- Carries a motor at the end of a folding drone arm.
- Datum: the tube's inboard end; lengths run outboard.
- Inboard, it sits in a hinge sleeve 35 mm deep; outboard, in a motor mount's seat 40 mm deep. Both are bored 35.1 mm, and their floors are 330 mm apart.
- M4 peg screws enter from above at 10 and 310 mm. An M4 bolt crosses level at 29 mm.
- A 10 mm cable loom runs inside, behind a plug of 16 × 8 mm.
- Worst load: 150 N upward at 380 mm.
- Outdoors, wet with pesticide, 0 to 40 °C.
- Every gram is lifted in flight.
- 1,800 a year.

Both seats fix the outside at 35 mm and the length at 330 mm, so the choices left are material and wall. Drawn 6061-T6 only needs sawing, drilling and anodising.

The worst section is at the mouth of the hinge sleeve, 345 mm from the load: 150 N × 345 mm = 52 N m. A 1.2 mm wall has a section modulus of 1,041 mm³, so 50 MPa, well below the alloy's yield. The motor rises by about 1.6 mm. The tube weighs about 114 g, and a thicker wall would add weight that the strength doesn't call for.

All holes are 4.2 mm and lie inside the seats, away from that section. The peg holes go through the top wall only. The cross bolt passes at mid-height, where bending stress is least. The bolt also crosses the middle of the 32.6 mm inside and leaves 14.3 mm below it. The plug passes there lying flat, as the inside is still 25.7 mm wide 8 mm below the bolt, and the 10 mm loom follows.

The model, in FreeCAD:

```python
"""Outer tube."""

import FreeCAD as App
import Part
from FreeCAD import Vector

FOLD_R = 417
ROTOR_R = 815
TUBE_D, TUBE_WALL = 35, 1.2
HINGE_FLOOR = 18
PEG_X, BOLT_X = 28, 47
NECK_SEAT = -50
MOUNT_PEG_X = -70


def bore(at, along, d, depth):
    """A drilled hole."""
    return Part.makeCylinder(d / 2, depth + 0.5, at - along * 0.5, along)


OUTER_L = ROTOR_R + NECK_SEAT - FOLD_R - HINGE_FLOOR
OUTER_BORES = [
    *[bore(Vector(x - HINGE_FLOOR, 0, TUBE_D / 2), Vector(0, 0, -1), 4.2, 4) for x in (PEG_X, ROTOR_R + MOUNT_PEG_X - FOLD_R)],
    bore(Vector(BOLT_X - HINGE_FLOOR, TUBE_D / 2, 0), Vector(0, -1, 0), 4.2, TUBE_D + 2),
]

X = Vector(1, 0, 0)
outside = Part.makeCylinder(TUBE_D / 2, OUTER_L, Vector(0, 0, 0), X)
inside = Part.makeCylinder(TUBE_D / 2 - TUBE_WALL, OUTER_L + 2, Vector(-1, 0, 0), X)
part = outside.cut(inside)
for hole in OUTER_BORES:
    part = part.cut(hole)

result = part.removeSplitter()
Part.show(result)
```
